A desk lamp's shoulder housing is split on the lamp's middle plane; this is the rear half. Origin on the shoulder's axis: x forward, y down, z rearward; angles run from x toward y.

- Post: an 18 mm seat at y = 13. A 9.9 mm shaft rises to y = -6.
- M4 axle along z, clamping with 330 N.
- Live brass ring: 16.6 mm, lying at z = 16.6. Its 4 mm tab points inward, 7.3 mm toward -x, with a 1.5 mm lead. It mustn't turn.
- Live eye: 17 mm, bore 8, from z = 17.4 to 25.9. Its 6 mm rod swings from -135° to -55° and stops there with up to 5.5 N·m.
- Spring: 7 mm, 55 N, hooked on a 3 mm pin 48 mm out at -115°.
- Cord: 4.5 mm, from -x, to be gripped.
- Front half: 2 mm holes at (-13.1, -28.1) and (-10, 6); pilots for 2.2 mm screws at (-14, ±5.5).
- 20,000 a year.

Live metal, an axle, a cord and a spring meet here, so the half is an insulating PA6-GF30 moulding with one flat parting, drafted walls and a lacquered outside.

A 21.5 mm barrel carries the ring on a 2 mm floor, backed by an 8 mm boss round the axle. A slot keys the tab and passes the lead. The eye turns on a 7.7 mm spigot, which keeps it off the axle. The rim round the eye is about 1.7 mm thick, and the ends of its window stop the rod. That contact has to be tested at 5.5 N·m.

The horn ends in a fork. With the front half it opens 7.6 mm for the spring, and bosses round the pin leave 2 mm to centre the hook.

Two ribs squeeze the cord by 0.4 mm a side, at x = -12 and -16, on either side of the screws. The screw heads are sunk. Two 1.9 mm pegs locate the halves, and a rib cradles the shaft's top.

CAD program (FreeCAD, mm):

```python
"""Shoulder rear. Drawn with y up; the end mirrors it, so that y points down."""

import FreeCAD as App
import Part
from FreeCAD import Vector
from math import cos, radians, sin, tan

SHOULDER_SWING = (55, 135)
POST_D, POST_TOP = 18, 47
SHAFT_D = 9.9
SHAFT_TOP = 6
CRADLE_Y = 4.2
CRADLE_T = 1.8
SHOULDER_Z = 60
ROD_D = 6
EYE_H = 8.5
EYE_FLOOR = 1.5
RING_T = 0.8
TAB_W = 4
TAB_X = 7.3
TAB_SLOT_L = 2.6
BARREL_D = 21.5
POCKET_D = 17.4
DRAFT = 0.6
SPIGOT_D = 7.7
SPIGOT_GAP = 0.4
AXLE_HOLE_D = 4.3
BOSS_D = 8
WALL = 2
WRIST_FACE = 7.3
UPPER_EYE = WRIST_FACE + RING_T
SHOULDER_FACE = UPPER_EYE + EYE_H
LOWER_EYE = SHOULDER_FACE + RING_T
HORN_L, HORN_ANGLE, HORN_HALF, HORN_FRONT, HORN_BACK = 48, 115, 6, 7.5, 8.5
FORK_HALF = 3.8
FORK_ROOT = 41
HOOK_BOSS_D = 6
HOOK_SLOT = 1
LUG_R = 4
PIN_D = 3
CORD_D, CORD_BOSS_D, CORD_BOSS_L = 4.5, 8, 19
CORD_RIBS = (12, 16)  # they pinch the cord
PEG_D = 1.9
PEG_L = 2.5
PEG_BOSS_D = 4
HORN_PEG = 31
LUG_PEG = (-10, -6)
CLAMP_LUG_W = 7
CLAMP_HALF = 6.5
CLAMP_SCREWS = [(-14, 5.5), (-14, -5.5)]
TAPPER_D = 2.2
TAPPER_HEAD_D = 4.2
TAPPER_SEAT = 3.2

ORIGIN = Vector(0, 0, 0)
X = Vector(1, 0, 0)
Y = Vector(0, 1, 0)
Z = Vector(0, 0, 1)


def polar(r, angle):
    return r * cos(radians(angle)), r * sin(radians(angle))


def polygon(points):
    return Part.makePolygon([Vector(x, y, 0) for x, y in [*points, points[0]]])


def rectangle(x, y, length, width):
    """A rectangle centred on x, y."""
    a, b = length / 2, width / 2
    return polygon([(x - a, y - b), (x + a, y - b), (x + a, y + b), (x - a, y + b)])


def slot(x, y, length, width):
    """A slot along x, centred on x, y; the length is overall."""
    r = width / 2
    a = length / 2 - r
    right_low, right_high = Vector(x + a, y - r, 0), Vector(x + a, y + r, 0)
    left_low, left_high = Vector(x - a, y - r, 0), Vector(x - a, y + r, 0)
    return Part.Wire([
        Part.makeLine(left_low, right_low),
        Part.Arc(right_low, Vector(x + a + r, y, 0), right_high).toShape(),
        Part.makeLine(right_high, left_high),
        Part.Arc(left_high, Vector(x - a - r, y, 0), left_low).toShape(),
    ])


def rounded(points, radius):
    """A closed outline with every corner rounded but the first and the last."""
    points = [Vector(x, y, 0) for x, y in points]
    edges = []
    start = points[0]
    for before, corner, after in zip(points, points[1:], points[2:]):
        a = (before - corner).normalize()
        b = (after - corner).normalize()
        half_angle = a.getAngle(b) / 2
        length = radius / tan(half_angle)
        middle = corner + (a + b).normalize() * (radius / sin(half_angle) - radius)
        arc_start, arc_end = corner + a * length, corner + b * length
        edges.append(Part.makeLine(start, arc_start))
        edges.append(Part.Arc(arc_start, middle, arc_end).toShape())
        start = arc_end
    edges.append(Part.makeLine(start, points[-1]))
    edges.append(Part.makeLine(points[-1], points[0]))
    return Part.Wire(edges)


def tapered(wire, height, taper):
    """A prism on the wire that narrows upwards by the taper."""
    top = wire.makeOffset2D(-height * tan(radians(taper)), join=2).Wires[0]
    return Part.makeLoft([wire, top.translated(Vector(0, 0, height))], True, True)


def drafted(d, z, height, draft):
    """A round pin on the axle's line that starts at z with diameter d and narrows by the draft."""
    length = abs(height)
    end = d / 2 - length * tan(radians(draft))
    return Part.makeCone(d / 2, end, length, Vector(0, 0, z), Vector(0, 0, height))


def barrel(rim, d=BARREL_D):
    return drafted(d, 0, rim, DRAFT)


def hollow(face, d=BARREL_D):
    core = drafted(d - 2 * WALL, 0, face - WALL, DRAFT)
    top = max(core.Edges, key=lambda edge: edge.CenterOfMass.z)
    return core.makeFillet(0.6, [top])


def boss(face):
    """Runs round the axle, and with the barrel's wall carries the floor on which the ring and the eye bear."""
    return drafted(BOSS_D, 0, face, -DRAFT)


def eye_pocket(face, eye, swing):
    """Room for the ring and the eye round a spigot, the axle's hole, and the window whose ends stop the eye's rod."""
    points = [(0, 0), *[polar(40, a) for a in (swing[0], sum(swing) / 2, swing[1])]]
    height = EYE_H + 1
    window = []
    for z in (0, height):
        wire = polygon(points).makeOffset2D(ROD_D / 2 + z * tan(radians(DRAFT)), join=2).Wires[0]
        window.append(wire.translated(Vector(0, 0, eye + z)))
    return (
        drafted(POCKET_D, face, eye - face + height, -DRAFT)
        .fuse(Part.makeLoft(window, True, True))
        .cut(drafted(SPIGOT_D, eye + EYE_FLOOR - SPIGOT_GAP, face - eye - EYE_FLOOR, -DRAFT))
        .fuse(drafted(AXLE_HOLE_D, 0, eye + EYE_H, -DRAFT))
    )


def tab_slot(face, angle):
    """Keys the contact ring by its tab, and passes the lead that is soldered to the tab's inner face."""
    depth = WALL + 0.5
    width = TAB_W + 0.1
    corner = Vector(TAB_X + 0.2 - TAB_SLOT_L, -width / 2, face - depth)
    return Part.makeBox(TAB_SLOT_L, width, depth, corner).rotated(ORIGIN, Z, angle)


def shoulder_room():
    """What the core forms: the hollows, the shaft's seats, the cord's way with its two ribs, and the fork for the spring."""
    # a rib cradles the shaft's top
    narrowing = 2 * SHOULDER_FACE * tan(radians(DRAFT))
    cradle = tapered(
        rectangle(0, CRADLE_Y, BARREL_D - narrowing, CRADLE_T - narrowing), SHOULDER_FACE, -DRAFT
    )
    fork_outline = polygon([
        (0, WALL - HORN_FRONT),
        (FORK_ROOT - WALL, -2.8),
        (FORK_ROOT - WALL, HORN_BACK - WALL),
        (0, HORN_BACK - WALL),
    ])
    fork = (
        tapered(fork_outline, FORK_HALF, 1)
        .cut(drafted(BARREL_D, 0, FORK_HALF, -1))
        .cut(tapered(rectangle(HORN_PEG, 0, PEG_BOSS_D, 26), FORK_HALF, -1))  # a rib carries the peg
        .fuse(tapered(rectangle(FORK_ROOT + 8, 0, 16, 26), FORK_HALF, 1))
        .rotated(ORIGIN, Z, HORN_ANGLE)
    )
    # a boss round the pin centres the spring's hook
    hook_boss = Part.makeCylinder(HOOK_BOSS_D / 2, FORK_HALF, Vector(*polar(HORN_L, HORN_ANGLE), HOOK_SLOT))
    shaft = Part.makeCylinder(SHAFT_D / 2, 22, Vector(0, SHAFT_TOP, 0), -Y)
    cord = Part.makeCylinder(CORD_D / 2, CORD_BOSS_L + 2, ORIGIN, -X)

    room = (
        hollow(SHOULDER_FACE)
        .cut(boss(SHOULDER_FACE))
        .cut(cradle)
        .fuse(fork)
        .cut(hook_boss)
        .fuse(shaft)
        .fuse(cord)
    )
    for x in CORD_RIBS:
        rib = Part.makeTorus(CORD_D / 2 + 0.4, 0.8, Vector(-x, 0, 0), -X)
        room = room.cut(rib)
    # a flared mouth eases the cord's bend
    mouth = Part.makeCone(CORD_D / 2 - 0.2, CORD_D / 2 + 0.7, 2, Vector(2 - CORD_BOSS_L, 0, 0), -X)
    return room.fuse(mouth)


def shoulder_half():
    outline = [(0, -HORN_FRONT), (HORN_L + LUG_R, -LUG_R), (HORN_L + LUG_R, 3), (HORN_L - 5, HORN_BACK), (0, HORN_BACK)]
    horn = tapered(rounded(outline, LUG_R), HORN_HALF, 1).rotated(ORIGIN, Z, HORN_ANGLE)
    half = barrel(LOWER_EYE + EYE_H).fuse(horn)
    for x, y in CLAMP_SCREWS:
        lug = tapered(slot(x / 2, y, abs(x) + CLAMP_LUG_W, CLAMP_LUG_W), CLAMP_HALF, 1)
        half = half.fuse(lug)
    post = Part.makeCylinder(POST_D / 2, SHOULDER_Z - POST_TOP, ORIGIN, -Y)
    cord_boss = Part.makeCylinder(CORD_BOSS_D / 2, CORD_BOSS_L, ORIGIN, -X)
    pin_hole = Part.makeCylinder(PIN_D / 2, HORN_HALF + 1, Vector(*polar(HORN_L, HORN_ANGLE), 0))
    return (
        half.fuse(post)
        .fuse(cord_boss)
        .common(Part.makeBox(120, 120, 40, Vector(-60, -60, 0)))
        .cut(shoulder_room())
        .cut(eye_pocket(SHOULDER_FACE, LOWER_EYE, SHOULDER_SWING))
        .cut(tab_slot(SHOULDER_FACE, 180))
        .cut(pin_hole)
    )


SHOULDER_PEGS = [polar(HORN_PEG, HORN_ANGLE), LUG_PEG]

rear = shoulder_half()
for x, y in SHOULDER_PEGS:
    peg = Part.makeCylinder(PEG_D / 2, PEG_L, Vector(x, y, -PEG_L))
    tip = min(peg.Edges, key=lambda edge: edge.CenterOfMass.z)
    rear = rear.fuse(peg.makeChamfer(0.3, [tip]))

for x, y in CLAMP_SCREWS:
    rear = rear.cut(Part.makeCylinder((TAPPER_D + 0.2) / 2, CLAMP_HALF, Vector(x, y, 0)))
    rear = rear.cut(
        Part.makeCylinder((TAPPER_HEAD_D + 0.4) / 2, CLAMP_HALF - TAPPER_SEAT, Vector(x, y, TAPPER_SEAT))
    )

result = rear.removeSplitter().mirror(ORIGIN, Y)
Part.show(result)
```
